The crankcase of our plunger pump is open at the back, so that crankshaft and rods can be fitted. Design the cover for this opening.

The case has a flat machined rim, 550 mm wide and 541 mm high outside and 25 mm broad. From the rim's centre, eight M8 threads lie at ±262.5 sideways and ±150 up, and at ±150 sideways and ±258 up. A rubber gasket with the rim's outline lies between, squeezed to 1.6 mm. The gear wheel turns 22 mm behind the rim's face. The skid's top is 279 mm below the rim's centre.

Oil splashes everywhere inside and stands 42 mm above the opening's lower edge. A breather keeps the case free of pressure. The cover comes off for work on the big ends. Outside, water may drip on it. One pump per machine, 20 machines a year.

The gear wheel stays 22 mm behind the rim, so the cover needs no bulge and can be a flat plate. I cut it by laser from 10 mm S235, which saves a pattern and any machining of its face.

Its outline is that of the rim, 550 × 541 mm with corners of 12 mm radius, so the gasket is covered to its edge. It ends 8.5 mm above the skid.

There is no pressure inside, but oil stands against the lower part of the gasket. The plate has to press the rubber evenly between the screws. That is why it is 10 mm thick: at 5 mm it would have an eighth of the stiffness. Even so, the case's eight threads alone are too few, as they leave gaps of up to 300 mm. Squeezing the 2 mm rubber by 0.4 mm takes at least 1 N/mm², or 25 N per mm of rim, and under that a 100 mm wide strip along the plate's edge bows 0.3 mm over 300 mm, so oil can seep out midway. The corners reach 110 mm beyond the nearest of those threads and lift about as much, and the lower two stand in oil. So the cover has holes for eight more M8 screws, at 0 sideways and ±258 up, at ±262.5 sideways and 0 up, and in the corners at ±262.5 sideways and ±258 up; no gap is then over 150 mm, and over that the bow is only 0.02 mm. I ask the case's designer for eight more M8 threads at these places, as deep as the first eight, and the gasket's designer for eight more Ø9 holes.

Sixteen Ø9 holes are drilled for the M8 screws, on the middle of the 25 mm rim. The outside is painted against dripping water; the inside stays bare, as the oil protects it.

The part in build123d (millimetres):

```python
"""Crankcase cover. x points out of the case, y sideways and z up.
The origin lies on the crankshaft's axis; the centre of the rim's face is at x = 200, y = 40, z = 61.5."""

import math
from build123d import *

CASE_Y0 = -235
CASE_Y1 = 315
CASE_WALL = 25
CASE_BACK = 200
UP = (0, 0, 1)
RIGHT = (1, 0, 0)
BACK = (0, 1, 0)
CUT = Mode.SUBTRACT
HERE = Location()
WAYS = {"X": RIGHT, "Y": BACK, "Z": UP}


def facing(point, way, across=None):
    """A place whose z points along way, and whose x along across."""
    return Plane(point, x_dir=across or (BACK if abs(way[0]) > 0.99 else RIGHT), z_dir=way).location


def way_of(place, way=UP):
    return [round(v, 5) + 0.0 for v in (place * Pos(*way)).position - place.position]


def sketch(axis, corners, level=0):
    """A face square to the axis, from corners (u, v) or (u, v, radius): X has y, z; Y has x, z; Z has x, y."""
    points = [Vector({"X": (level, *c[:2]), "Y": (c[0], level, c[1]), "Z": (*c[:2], level)}[axis]) for c in corners]
    turns = []
    for k, (corner, p) in enumerate(zip(corners, points)):
        if len(corner) < 3 or not corner[2]:
            turns.append((p,))
            continue
        a, b = (points[k - 1] - p).normalized(), (points[(k + 1) % len(points)] - p).normalized()
        half = math.acos(a.dot(b)) / 2
        reach = corner[2] / math.tan(half)
        turns.append((p + a * reach, p + (a + b).normalized() * (corner[2] / math.sin(half) - corner[2]), p + b * reach))
    edges = []
    for before, turn in zip(turns[-1:] + turns, turns):
        if (turn[0] - before[-1]).length > 1e-5:
            edges.append(Edge.make_line(before[-1], turn[0]))
        if len(turn) == 3:
            edges.append(Edge.make_three_point_arc(*turn))
    return Face(Wire(edges))


def prism(axis, corners, start, end, mode=Mode.ADD, at=HERE):
    extrude(at * sketch(axis, corners, start), end - start, dir=way_of(at, WAYS[axis]), mode=mode)


def drill(places, d, depth, start=0):
    """Holes that run down the z of each place, from start to depth under it. A tapped hole has its thread's diameter."""
    bit = Solid.make_cylinder(d / 2, depth - start, Plane((0, 0, -depth)))
    add([place * bit for place in places], mode=CUT)


def rect(w, h, r=0, u=0, v=0):
    return [(u + a * w / 2, v + b * h / 2, r) for a, b in ((-1, -1), (1, -1), (1, 1), (-1, 1))]


CASE_YM = (CASE_Y0 + CASE_Y1) / 2
CASE_RIM, CASE_MOUTH = (rect(CASE_Y1 - CASE_Y0 - 2 * inset, 541 - 2 * inset, r, CASE_YM, 61.5) for inset, r in ((0, 12), (CASE_WALL, 8)))
GASKET_T, CASE_COVER_T = 1.6, 10
CASE_COVER_SCREWS = [facing((CASE_BACK + GASKET_T + CASE_COVER_T, CASE_YM + y, 61.5 + z), RIGHT) for y, z, _ in rect(525, 300) + rect(300, 516)
                     + rect(525, 516) + [(0, -258, 0), (0, 258, 0), (-262.5, 0, 0), (262.5, 0, 0)]]  # corners and middles: no gap is over 150

with BuildPart() as part:
    prism("X", CASE_RIM, CASE_BACK + GASKET_T, CASE_BACK + GASKET_T + CASE_COVER_T)
    drill(CASE_COVER_SCREWS, 9, CASE_COVER_T)

result = part.part
```
